This gear drives the hollow outer shaft of three that run inside each other to a robot's wrist. It also carries the middle shaft's bearing.

Places z run toward the motor from the front of the teeth.
- Pinion: module 2, 28 teeth, 20°, 22 mm wide, 112 mm away. The gear turns at a third of its speed, up to 1,250 rpm in oil.
- Torque: 138 N m at the motor's peak.
- Outer shaft: 59 mm seat ending at z = −5, with two opposite keys 6 × 6 × 20 standing 2.5 mm out.
- Outside: ball bearing, 70 mm bore, from −35 to −15; a 70 mm seal lip runs between −46 and −36.
- Inside: the middle shaft's bearing, 72 mm outside, from 8 to 20, its ring free to slide; a 68 × 8 mm seal in front of it.
- The next gear starts at z = 23; its pinion, which overlaps this gear's rear face, starts at z = 22. The case's opening is 182 mm.
- 100 a year.

A third of the pinion's speed means 84 teeth: 168 mm pitch diameter and 172 mm over the tips, which passes the opening. A 20 mm face leaves 3 mm to the next gear and 2 mm to that gear's pinion. The tooth force is 138 / 0.084 = 1,640 N, or 82 N per millimetre of face.

Hub and gear are one piece, 70 mm long, so the bearings and teeth share an axis. An 80 mm collar between teeth and hub gives the outer bearing its shoulder. The bore steps up from 59 mm to the seal's 68 and the inner bearing's 72.015, which lets that ring slide.

Two keyways are broached right through. The keys see 138 / 0.0295 = 4,680 N. Two keys don't share a load evenly, so three quarters of their 70 mm² counts, which makes 89 MPa. Over the keyways 2.5 mm of hub remains where the keys bear.

The hub enters its seal against the lip. A plain 0.5 mm chamfer would leave a 69 mm edge, which can fold or cut the lip, so that end has a smooth taper from 70 mm at z = −46 to 67 mm at z = −50. This leaves 1 mm over the keyways at the very end, the thinnest place, where no key bears. The usual 66 mm would leave about half of that. 67 mm is enough here, because the ball bearing is already in its bore when the hub meets the lip, and centres it.

The gear is turned and hobbed from 16MnCr5, case-hardened, ground on its seats and taper, with the edge between them polished, and lapped with its pinion.

The model, in CadQuery:

```python
"""J4 wheel."""

import math
import cadquery as cq

LEAD_IN = 0.5  # chamfer on bores, spigots and shaft ends
KEYS = {59: (6, 6, 2.5)}  # shaft: width, height, height above the shaft; DIN 6885 keys, small or low ones on the tubes
KEY_ROOM = 0.3


def polar(r, angle):
    return r * math.cos(angle), r * math.sin(angle)


SLIP = 0.04
SMALL_SEAT = 0.012
RING_PLAY = 0.015  # of a bearing ring that slides (H7 in a bore, g6 on a shaft); the other ring is pressed
PRESSURE_ANGLE = 20
BACKLASH = 0.06
J4_BEARING = (70, 110, 20)  # 6014
J5_BEARING = (50, 72, 12)  # 61910
J4_SEAL = (70, 90, 10)
J5_SEAL = (50, 68, 8)
WRIST_MODULE = 2
WHEEL_W = 20
WHEEL_TEETH = 84
WHEEL_TIP = WRIST_MODULE * (WHEEL_TEETH + 2)
J4_TUBE = 59
J4_TAPER = (67, 4)  # end diameter and length of the smooth taper that opens the seal's lip
BOTTOM = -50

# Outer and inner contour as (diameter, z), both with z rising
OUTSIDE = [
    (J4_TAPER[0], BOTTOM),
    (J4_SEAL[0] - SLIP, BOTTOM + J4_TAPER[1]),
    (J4_SEAL[0] - SLIP, -35),
    (J4_BEARING[0] + SMALL_SEAT, -35),
    (J4_BEARING[0] + SMALL_SEAT, -15),
    (80, -15),
    (80, 0),
    (WHEEL_TIP, 0),
    (WHEEL_TIP, WHEEL_W - LEAD_IN),
    (WHEEL_TIP - 2 * LEAD_IN, WHEEL_W),
]
INSIDE = [
    (J4_TUBE + 2 * LEAD_IN, BOTTOM),
    (J4_TUBE, BOTTOM + LEAD_IN),
    (J4_TUBE, -3),
    (65.5, -3),
    (65.5, -1),
    (J5_SEAL[1], -1),
    (J5_SEAL[1], J5_SEAL[2]),
    (J5_BEARING[1] + RING_PLAY, J5_SEAL[2]),
    (J5_BEARING[1] + RING_PLAY, WHEEL_W - LEAD_IN),
    (J5_BEARING[1] + RING_PLAY + 2 * LEAD_IN, WHEEL_W),
]


def gap_angle(module, teeth, r, backlash):
    """Half the angle, in radians, of an involute tooth gap at a radius."""
    pressure, pitch_r = math.radians(PRESSURE_ANGLE), module * teeth / 2
    roll = math.acos(pitch_r * math.cos(pressure) / r)
    return (math.pi * module / 2 + backlash) / (2 * pitch_r) + (math.tan(roll) - roll) - (math.tan(pressure) - pressure)


def tooth_gap(module, teeth, width, backlash):
    """One gap of a spur gear, centred on +x."""
    pitch_r = module * teeth / 2
    root, tip = pitch_r - 1.25 * module, pitch_r + 1.15 * module

    def flank(side, r):
        return polar(r, side * gap_angle(module, teeth, r, backlash))

    return (
        cq.Workplane("XY")
        .moveTo(*flank(-1, root))
        .threePointArc(flank(-1, pitch_r), flank(-1, tip))
        .lineTo(*flank(1, tip))
        .threePointArc(flank(1, pitch_r), flank(1, root))
        .close()
        .extrude(width)
    )


wheel = (
    cq.Workplane("XZ")
    .polyline([(d / 2, z) for d, z in OUTSIDE + INSIDE[::-1]])
    .close()
    .revolve(360, (0, 0, 0), (0, 1, 0))
)

gap = tooth_gap(WRIST_MODULE, WHEEL_TEETH, WHEEL_W, BACKLASH).val()
gaps = cq.Compound.makeCompound(
    [gap.rotate(cq.Vector(0, 0, 0), cq.Vector(0, 0, 1), 360 * (k + 0.5) / WHEEL_TEETH) for k in range(WHEEL_TEETH)]
)

key_width, _, key_height = KEYS[J4_TUBE]
keyways = (
    cq.Workplane("XY", origin=(0, 0, BOTTOM))
    .rect(2 * (J4_TUBE / 2 + key_height + KEY_ROOM), key_width + SLIP)
    .extrude(WHEEL_W - BOTTOM)
)

result = wheel.cut(cq.Workplane(obj=gaps)).cut(keyways)
```
